This pipe carries water, and the whole upper half of a truck's water monitor, from the pan swivel to the tilt swivel.

Datum: the centre of the lower joint face, z up along the pan axis.

- Lower joint: horizontal face at z = 0.
- Upper joint: vertical face, centre at y = 56, z = 175 mm. Water leaves it toward -y, back across the pan axis.
- Both mating flanges are 108 mm across, with four M6 on a 94 mm circle, at 45° to the x axis, and a 60 mm bore. An O-ring lies in a recess round the bore's mouth. A lip seal ends 8 mm inside the bore, and the 50 mm spindle on which it runs ends 6 mm inside, give or take 0.75 mm.
- Water: up to 12 bar, 350 L/min at 8 bar.
- The jet pushes back with 350 N at y = -98, z = 175 mm, square to the y axis: level when it shoots level, straight down when it shoots straight up.
- Outdoors, washed down.
- Required: 600 a year.

Water has to turn up, out and back again within 175 mm of height. A cored sand casting in A356 makes that in one piece, where a welded pipe would need bends, flanges and straightening.

The bore is 50 mm, so 350 L/min flows at 3 m/s. Walls are 5 mm: 1.2 x 25/5 = 6 MPa from pressure. The jet bends the pipe most when it shoots straight up. The half turn's far side then lies 98 + 74 + 51 = 223 mm from its line, and 350 N x 223 mm = 78 N m would add about 7 MPa of bending in a straight pipe. So tight a bend goes oval under it, which raises the stress in its wall up to 1.95/(5 x 51/27.5²)^(2/3) = 4 times, to about 28 MPa. With the pressure's 6 MPa that makes 34 MPa, and A356 yields at about 80 MPa even as cast.

From an 18 mm straight foot, a quarter turn of 55 mm radius leads outward. A half turn of (175 - 18 - 55)/2 = 51 mm radius brings the water back. Three 5 mm ribs stiffen it: two at the foot, one in the eye of the half turn.

Each flange is 11 mm thick, with a 59.94 mm spigot, 5 mm long, that centres it and stops 3 mm short of the lip seal and 1 mm short of the spindle, or 0.25 mm at the least. The screw seats are milled from behind, since the flange's back slopes as cast and would tilt the heads.

The model, in CadQuery:

```python
"""S-bend."""

import math
import cadquery as cq

PAN_SEAT = 53  # inlet face to the pan housing's cover face
TILT_HEIGHT = 310
TILT_FLANGE = 56  # pan axis to the S-bend's upper flange
HOUSING_LENGTH, FLANGE_R, FLANGE_T, FLANGE_BOLT_R = 82, 54, 11, 47
SEAM_H = 0.4
SEAM_ANGLE = 1.4
M6_CLEAR = 6.6
LIP_SEAL = (50, 60, 8)
SPIGOT_R, SPIGOT_LENGTH = LIP_SEAL[1] / 2 - 0.03, 5
PIPE_R, WATER_R = 30, 25
BEND_RISE = TILT_HEIGHT - PAN_SEAT - HOUSING_LENGTH
BEND_FOOT, LOWER_BEND_R, RIB_T, RIM_PAD_R = 18, 55, 5, 2.5
UPPER_BEND_Y = TILT_FLANGE + BEND_FOOT
UPPER_BEND_R = (BEND_RISE - BEND_FOOT - LOWER_BEND_R) / 2
BEND_FLANGE = [(FLANGE_R, 0), (FLANGE_R, FLANGE_T + 0.3, 1.5), (PIPE_R, FLANGE_T + 2.4, 4), (PIPE_R, BEND_FOOT)]
BEND_RIBS = [[(-43, 10), (-24, 10), (-18, 42), (-24.5, 42)],
             [(24, 10), (43, 10), (39, 28, 16), (52, 46), (24, 46)],
             [(62, 99), (99, 99), (99, 149), (62, 149)]]
SPOT_FACE_R, SPOT_FACE_AT, SPOT_FACE_T = 20, 59.5, 3  # seats for the screw heads, cut from behind

BEND_ENDS = [cq.Plane.XY(), cq.Plane(origin=(0, TILT_FLANGE, BEND_RISE), xDir=(1, 0, 0), normal=(0, 1, 0))]


def outline(points):
    """A sketch through the corners; a third number rounds that corner."""
    sketch = cq.Sketch().polygon([p[:2] for p in [*points, points[0]]])
    for p in points:
        if len(p) > 2:
            corner = cq.selectors.NearestToPointSelector((p[0], p[1], 0))
            sketch = sketch.reset().vertices(corner).fillet(p[2])
    return sketch.reset()


def turned(points, about, angle=360):
    """The half section through (radius, height) corners, revolved about a location's z axis."""
    section = cq.Workplane("XZ").placeSketch(outline(points))
    return section.revolve(angle, (0, 0, 0), (0, 1, 0)).val().moved(about)


def filled(points):
    """The corners closed on the axis."""
    return [(0, points[0][1]), *points, (0, points[-1][1])]


def seam(points, angle, about):
    """The fine ridge that the mould's parting leaves along a round casting's outline."""
    ridge = [(r + SEAM_H, z) for r, z in points] + [(r - 2, z) for r, z in points[::-1]]
    start = cq.Location((0, 0, 0), (0, 0, 1), angle - SEAM_ANGLE / 2)
    return turned(ridge, about.location * start, SEAM_ANGLE)


def inside_corners(body):
    """The sharp edges where two faces of a casting meet in a hollow."""
    part = body.val()
    found = []
    for edge in body.edges().vals():
        faces, at = edge.ancestors(part, "Face").Faces(), edge.positionAt(0.5)
        if len(faces) == 2:
            a, b = (face.normalAt(at) for face in faces)
            if a.dot(b) < 0.95 and part.isInside(at + (a - b).normalized() * 0.2):
                found.append(edge)
    return found


def bend_pipe(radius):
    """The S-bend's centre line with a round section of that radius."""
    knee = BEND_FOOT + LOWER_BEND_R
    half = math.sqrt(0.5)
    path = (
        cq.Workplane("YZ")
        .moveTo(0, BEND_FOOT)
        .threePointArc((LOWER_BEND_R * (1 - half), BEND_FOOT + LOWER_BEND_R * half), (LOWER_BEND_R, knee))
        .lineTo(UPPER_BEND_Y, knee)
        .threePointArc((UPPER_BEND_Y + UPPER_BEND_R, knee + UPPER_BEND_R), (UPPER_BEND_Y, knee + 2 * UPPER_BEND_R))
        .wire()
    )
    return cq.Workplane("XY", origin=(0, 0, BEND_FOOT)).circle(radius).sweep(path)


def bend_body():
    """The S-bend's outside, as it leaves the sand."""
    body = bend_pipe(PIPE_R)
    for end in BEND_ENDS:
        body = body.union(turned(filled(BEND_FLANGE), end.location))
    for rib in BEND_RIBS:
        body = body.union(cq.Workplane("YZ", origin=(-RIB_T / 2, 0, 0)).placeSketch(outline(rib)).extrude(RIB_T))
    body = body.newObject(inside_corners(body)).fillet(2.5)

    rim_pad = cq.Solid.makeCone(
        RIM_PAD_R,
        RIM_PAD_R + math.tan(math.radians(10)),
        1,
        pnt=cq.Vector(FLANGE_R + SEAM_H, 0, FLANGE_T / 2),
        dir=cq.Vector(-1, 0, 0),
    )
    for end in BEND_ENDS:
        for angle in (90, 270):
            body = body.union(seam([(FLANGE_R, 0.5), (FLANGE_R, FLANGE_T - 1.5)], angle, end))
        body = body.union(rim_pad.moved(end.location))
    return body


spigot = [(0, 0), (0, -SPIGOT_LENGTH), (SPIGOT_R - 0.6, -SPIGOT_LENGTH), (SPIGOT_R, -SPIGOT_LENGTH + 0.6), (SPIGOT_R, 0)]
bend = bend_body().cut(bend_pipe(WATER_R))
for end in BEND_ENDS:
    bore = cq.Workplane(end).workplane(offset=-SPIGOT_LENGTH).circle(WATER_R).extrude(SPIGOT_LENGTH + BEND_FOOT)
    spot_faces = (
        cq.Workplane(end)
        .workplane(offset=FLANGE_T)
        .polarArray(SPOT_FACE_AT, 45, 360, 4)
        .circle(SPOT_FACE_R)
        .extrude(SPOT_FACE_T)
    )
    bolt_holes = cq.Workplane(end).polarArray(FLANGE_BOLT_R, 45, 360, 4).circle(M6_CLEAR / 2).extrude(FLANGE_T)
    bend = bend.union(turned(spigot, end.location)).cut(bore).cut(spot_faces).cut(bolt_holes)

result = bend
```
